This is one side wall of a lifting arm's welded box column. Positions are x forward of the turning axis and z above the floor, in mm. Front and back walls meet it at x = ±150. A fixed disc ends at z 510; the head plate rests at z 2140 and reaches x 225, and a chin plate closes the overhang at z 1765. The boom's 40 mm pin crosses at (140, 1960) through a welded-on 10 mm pad, with up to 19 kN on this wall. The lift cylinder's support pulls up with 10.6 kN on four M12 screws at x ±80, z 1250 and 1330. The head is held by M10 screws at x -50 and 25 and a 12 mm dowel at x 55, all at z 2120. Air units need M6 threads at x 30, z 1693 and 1777, and 22 mm hose holes at x -50 and 110, z 1735. Two M16 valve necks pass at x -45 and 35, z 1540. 40 a year.

Nearly all that the wall carries lies in its own plane, so a flat plate is enough. It is laser-cut from 6 mm S355 with nearly all its holes, and this one piece places pivot, cylinder, head and air units against each other.

The pin decides the thickness. On 6 mm alone, 19 kN over a 40 mm pin would press at 79 MPa; with the pad there are 16 mm and 30 MPa. The wall steps forward to x 225 at the head, which leaves 65 mm of plate in front of the pin's hole. The inner corner of that step has a 3 mm radius.

The lower edge stands at z 515, 5 mm above the fixed disc, so the column turns freely. The M12 and M10 holes have clearance, because shimmed parts are drawn up behind them. The pin's hole is reamed after welding, in line with the opposite wall, and the dowel's together with the head. The valve necks get 16.5 mm holes, room for the coat.

The model, in OpenSCAD:

```openscad
// Column near side, lying flat: x is forward, y is the height above the floor, and z = 0 is the column's inner face.

$fn = 96;
eps = 0.01;

PIVOT_X = 140;  // boom pivot
PIVOT_Z = 1960;
SLIP = 0.5;
MOUTH = 0.5;
CLEAR_10 = 11;
CLEAR_12 = 13.5;
BASE_T = 60;
FOOT_T = 20;
PEDESTAL_H = 380;
PEDESTAL_Z = BASE_T + FOOT_T;
DISC_T = 50;
DISC_Z = PEDESTAL_Z + PEDESTAL_H;
COLUMN_W = 300;
SLEW_GAP = 5;
SIDE_T = 6;
COLUMN_Z = DISC_Z + DISC_T + SLEW_GAP;
HEAD_Z = 1765;
TOP_Z = 2140;
HEAD_FRONT = 225;
HALF = COLUMN_W / 2;
ANCHOR_Z = 1290;
ANCHOR_SCREWS = [160, 80];
HEAD_SCREWS = [-50, 25];
HEAD_DOWEL_X = 55;
HEAD_SCREW_Z = 2120;
HEAD_DOWEL_D = 12;  // one in each side wall takes the head's forward pull
AIR_UNITS_X = [-5, 65];  // filter-regulator, lubricator
AIR_UNITS_Z = 1735;
AIR_BODY = 56;
AIR_SCREWS_Z = [-42, 42];
FITTING_AXIS = 17;
GROMMET_HOLE = 22;
AIR_MID = (AIR_UNITS_X[0] + AIR_UNITS_X[1]) / 2;
AIR_ELBOWS_X = [AIR_UNITS_X[0] - AIR_BODY / 2 - FITTING_AXIS, AIR_UNITS_X[1] + AIR_BODY / 2 + FITTING_AXIS];
ADJUSTERS_X = [-45, 35];
ADJUSTERS_Z = 1540;
ADJUSTER_THREAD_D = 16;
BOOM_PIN = 40;

function grid(pitch, at = [0, 0]) =
    [for (i = [-1, 1], k = [-1, 1]) [at[0] + i * pitch[0] / 2, at[1] + k * pitch[1] / 2]];

ANCHOR_SCREW_HOLES = grid(ANCHOR_SCREWS, [0, ANCHOR_Z]);
HEAD_HOLES = [for (x = HEAD_SCREWS) [x, HEAD_SCREW_Z]];
HEAD_DOWEL_HOLE = [HEAD_DOWEL_X, HEAD_SCREW_Z];
AIR_HOLES = [for (z = AIR_SCREWS_Z) [AIR_MID, AIR_UNITS_Z + z]];
ADJUSTER_HOLES = [for (x = ADJUSTERS_X) [x, ADJUSTERS_Z]];

// A reamed hole through a plate on z = 0, with a lead-in where the pin enters.
module pin_hole(d, thickness) {
    rotate_extrude()
        polygon([
            [0, -eps],
            [d / 2, -eps],
            [d / 2, thickness - MOUTH],
            [d / 2 + MOUTH + eps, thickness + eps],
            [0, thickness + eps]
        ]);
}

module holes(points, d) {
    for (p = points)
        translate([p[0], p[1], -eps])
            cylinder(d = d, h = SIDE_T + 2 * eps);
}

module column_side() {
    difference() {
        linear_extrude(SIDE_T)
            offset(r = -SIDE_T / 2) offset(delta = SIDE_T / 2)
                polygon([
                    [-HALF, COLUMN_Z],
                    [HALF, COLUMN_Z],
                    [HALF, HEAD_Z],
                    [HEAD_FRONT, HEAD_Z],
                    [HEAD_FRONT, TOP_Z],
                    [-HALF, TOP_Z]
                ]);
        translate([PIVOT_X, PIVOT_Z, 0])
            pin_hole(BOOM_PIN, SIDE_T);
        holes(ANCHOR_SCREW_HOLES, CLEAR_12);
        holes(HEAD_HOLES, CLEAR_10);
        holes([HEAD_DOWEL_HOLE], HEAD_DOWEL_D);
    }
}

difference() {
    column_side();
    holes(AIR_HOLES, 6);
    holes([for (x = AIR_ELBOWS_X) [x, AIR_UNITS_Z]], GROMMET_HOLE);
    holes(ADJUSTER_HOLES, ADJUSTER_THREAD_D + SLIP);
}
```
